The leading end of a low driverless vehicle needs a cover that closes it from 160 to 315 mm above the floor and carries its controls; 40 a year are made. It meets side walls whose outer faces are 398 mm either side of the centre line, with M5 threads 313 mm ahead of the vehicle's middle at heights of 196 and 271, and a flat lid ending at 329 mm; without its controls it may not reach beyond 405 mm sideways or 440 mm forward, and it is lowered in from above behind a scanner. Seen from ahead, at 250 mm height, it carries two emergency stops (22 mm) 270 to either side, a battery isolator (50 mm) 140 to the left, and a key switch (22 mm) and a radio (50 mm) 110 and 200 to the right.

At 40 a year a folded cover needs no tooling. I cut one blank from 2 mm DC01, bend it, weld and grind the seams, and powder-coat it.

The front stands 414 mm ahead of the vehicle's middle and is 728 mm wide. From there the corners run back to 800 mm width at the side walls. Above 199 mm the front leans back by about 10°, and this sloping face carries all five devices in holes of 22.5 and 50.5 mm.

A 30 mm return on each side lies flat on the side wall, with its outside at 400 mm, and takes the two screws. The top panel ends at 330 mm, which leaves a 1 mm joint to the lid.

The bends and welded corners close the shape on every side except the bottom and back, so the thin sheet stays stiff when someone strikes a stop button. Small reliefs where several bends meet keep the corners from tearing.

The part in CadQuery (millimetres):

```python
"""Nose cover."""

import math
import cadquery as cq

CLEAR = {3: 3.4, 4: 4.5, 5: 5.5, 6: 6.6, 8: 9, 10: 11}  # ISO 273, medium
BODY_X, BODY_Y, NOSE_X, SIDE_Y, BROW_X, BROW_Y = 400, 414, 364, 330, 250, 394  # corners of the outline: x from the centre line, y ahead of the vehicle's middle; ahead is -y
BELT_Z = 160
KNEE_Z = 199
TOP_Z = 315
SKIN = 2
RETURN_L = 30
LEAN = math.atan2(BODY_Y - BROW_Y, TOP_Z - KNEE_Z)
RETURN_Y = SIDE_Y - 17
COVER_SCREWS = (196, 271)
NOSE_DEVICES = {"Stop button": (-270, 250, 22.5), "Second stop button": (270, 250, 22.5), "Isolator": (-140, 250, 50.5), "Mode switch": (110, 250, 22.5), "Radio": (200, 250, 50.5)}
SIDES = (-1, 1)


def clipped(corners, point, inward):
    """What is left of a convex panel on the inward side of a line."""
    kept = []
    for a, b in zip(corners, corners[1:] + corners[:1]):
        da, db = (a - point).dot(inward), (b - point).dot(inward)
        if da >= -1e-7:
            kept.append(a)
        if da * db < -1e-9:
            kept.append(a + (b - a) * (da / (da - db)))
    return kept


def polygon_face(corners):
    return cq.Face.makeFromWires(cq.Wire.makePolygon(corners, close=True))


def fold(t, r, *panels, relief=None):
    """Bent sheet from the convex panels of its outer face, the first anticlockwise seen from outside.
    A panel hangs by a bend on the first earlier one that shares an edge with it; other shared edges are seams."""
    panels = [[cq.Vector(p) for p in panel] for panel in panels]
    sides = lambda panel: list(zip(panel, panel[1:] + panel[:1]))
    normal = lambda panel: (panel[1] - panel[0]).cross(panel[2] - panel[1]).normalized()
    joints = []
    for k, panel in enumerate(panels):
        shared = [(j, a, b) for j in range(k) for a, b in sides(panels[j]) if a in panel and b in panel]
        if shared and shared[0][1:] in sides(panel):
            panel.reverse()
        joints += [(j, k, a, b, n == 0) for n, (j, a, b) in enumerate(shared)]
    normals, flats, bends = [normal(p) for p in panels], list(panels), []
    for j, k, a, b, bent in joints:
        edge, angle = (b - a).normalized(), normals[j].getAngle(normals[k])
        convex = normals[k].dot(edge.cross(normals[j])) > 0
        back = (r * bent + t * convex) * math.tan(angle / 2) + 0.2 * (not bent)
        ins = normals[j].cross(edge), edge.cross(normals[k])
        for n, inward in zip((j, k), ins):
            flats[n] = clipped(flats[n], a + inward * back, inward)
        if bent:
            bends.append((j, k, edge, math.degrees(angle), convex, a + ins[0] * back, a + ins[1] * back))
    for n, panel in enumerate(panels):
        for before, corner, after in zip(panel[-1:] + panel, panel, panel[1:] + panel[:1]):
            if relief and sum(corner in other for other in panels) > 2:
                u, v = (before - corner).normalized(), (after - corner).normalized()
                flats[n] = clipped(flats[n], corner + u * relief(corner), (u + v).normalized())
    solids = [cq.Solid.extrudeLinear(polygon_face(flat), n * -t) for flat, n in zip(flats, normals)]
    for j, k, edge, angle, convex, start, end in bends:
        reach = [[(p - o).dot(edge) for p in flats[n] if (p - o).cross(edge).Length < 1e-5] for n, o in ((j, start), (k, end))]
        a, b = start + edge * max(map(min, reach)), start + edge * min(map(max, reach))
        n = normals[j]
        pivot = a - n * (r + t) if convex else a + n * r
        section = polygon_face([a, b, b - n * t, a - n * t])
        solids.append(cq.Solid.revolve(section, angle, pivot, pivot + n.cross(normals[k]).normalized()))
    return cq.Workplane(obj=solids[0].fuse(*solids[1:], tol=1e-5).clean())


def on_slope(x, z):
    """A workplane on the sloping face of the cover at -y, with its normal pointing out."""
    origin = (x, -BODY_Y + (z - KNEE_Z) * math.tan(LEAN), z)
    return cq.Workplane(cq.Plane(origin, (1, 0, 0), (0, -math.cos(LEAN), math.sin(LEAN))))


low, knee, brow = [lambda s, x=x, y=y, z=z: (s * x, -y, z) for x, y, z in ((NOSE_X, BODY_Y, BELT_Z), (NOSE_X, BODY_Y, KNEE_Z), (BROW_X, BROW_Y, TOP_Z))]
side = lambda s, z, back=0: (s * BODY_X, back - SIDE_Y, z)
panels = [[knee(-1), knee(1), brow(1), brow(-1)], [low(-1), low(1), knee(1), knee(-1)], [brow(-1), brow(1), side(1, TOP_Z), side(-1, TOP_Z)]]
for s in SIDES:
    panels += [[knee(s), side(s, TOP_Z), brow(s)], [low(s), side(s, BELT_Z), side(s, TOP_Z), knee(s)], [side(s, BELT_Z), side(s, BELT_Z, RETURN_L), side(s, TOP_Z, RETURN_L), side(s, TOP_Z)]]

part = fold(SKIN, SKIN, *panels, relief=lambda corner: 7 if corner.z > KNEE_Z else 4)
part = part.cut(
    cq.Workplane("YZ")
    .pushPoints([(-RETURN_Y, z) for z in COVER_SCREWS])
    .circle(CLEAR[5] / 2)
    .extrude(BODY_X, both=True)
)
for x, z, d in NOSE_DEVICES.values():
    part = part.cut(on_slope(x, z).circle(d / 2).extrude(2 * SKIN, both=True))

result = part
```
